This cap closes the rear of a small air cylinder, 20,000 a year. Datum: the front face of the circlip that holds it; distances run forward into the bore.

- The hole is 17 mm wide up to 0.5 mm, narrows in a cone to 16 mm at 1.9 mm, and stays 16 mm.
- Seal: one O-ring 13.2 × 1.5 mm, which must work in the straight bore.
- Air enters through a 1.2 mm hole in the bore's wall, centred at 4.7 mm. It must stay open and lie in front of the seal.
- A rubber stop ring, bore 9.6 mm, thickness 2 mm, is to be carried with its back at 4.5 mm. The piston stops at 6.5 mm and must touch only rubber.
- Load: 141 N rearward at 0.7 MPa.
- The rear face shows.

Everything on the cap is round and on one axis, so it is turned from 6061 bar and anodised, with the visible face cut clean.

A flange of 16.9 mm bears on the circlip. From it a cone runs down to 15.9 mm, matching the one in the hole, and stops the cap from sliding in too far.

The O-ring groove starts where the cone ends, at 1.9 mm, so the ring lies wholly in the straight bore. Its root of 13.6 mm leaves 1.2 mm for the 1.5 mm cord, a squeeze of 20%. It ends at 3.8 mm, behind the air hole, whose edge is at 4.1 mm. The cap's front face at 4.5 mm leaves most of that hole open.

A 10 mm nose carries the stretched stop ring. It is 1.5 mm high, so the piston still has 0.5 mm to it when it rests on the rubber.

The part in FreeCAD (millimetres):

```python
"""Rear cap."""

import FreeCAD as App
import Part
from FreeCAD import Vector

MOUTH = 0.3  # chamfer on the nose's outer edge
EDGE = 0.2  # broken edge
CONE_L = 1.4
BORE = 16
BUSH_D = 10
CAP_FLANGE_D, CAP_FLANGE_L, CAP_D, CAP_L = 16.9, 0.5, 15.9, 4.5
CAP_GROOVE_AT, CAP_GROOVE_W, CAP_GROOVE_D = CAP_FLANGE_L + CONE_L, 1.9, 13.6  # the O-ring lies wholly past the cone
CAP_NOSE_L, CAP_POCKET_D, CAP_POCKET_DEEP = 1.5, 7.5, 3.5


def turned(points):
    """The solid that an outline of (diameter, z) points sweeps about z."""
    outline = [Vector(d / 2, 0, z) for d, z in points]
    face = Part.Face(Part.makePolygon(outline + outline[:1]))
    return face.revolve(Vector(0, 0, 0), Vector(0, 0, 1), 360)


def groove(root, at, width):
    """The room of a square groove round the cap."""
    return turned([(root, at), (2 * BORE, at), (2 * BORE, at + width), (root, at + width)])


seal_groove = groove(CAP_GROOVE_D, CAP_GROOVE_AT, CAP_GROOVE_W)
top = CAP_L + CAP_NOSE_L
plug = turned([
    (0, 0),
    (CAP_FLANGE_D, 0),
    (CAP_FLANGE_D, CAP_FLANGE_L),
    (CAP_D, CAP_GROOVE_AT),
    (CAP_D, CAP_L - EDGE),
    (CAP_D - 2 * EDGE, CAP_L),
    (BUSH_D, CAP_L),
    (BUSH_D, top - MOUTH),
    (BUSH_D - 2 * MOUTH, top),
    (0, top),
])
pocket = Part.makeCylinder(CAP_POCKET_D / 2, CAP_POCKET_DEEP, Vector(0, 0, top - CAP_POCKET_DEEP))
cap = plug.cut(seal_groove).cut(pocket)

result = cap.removeSplitter()
Part.show(result)
```
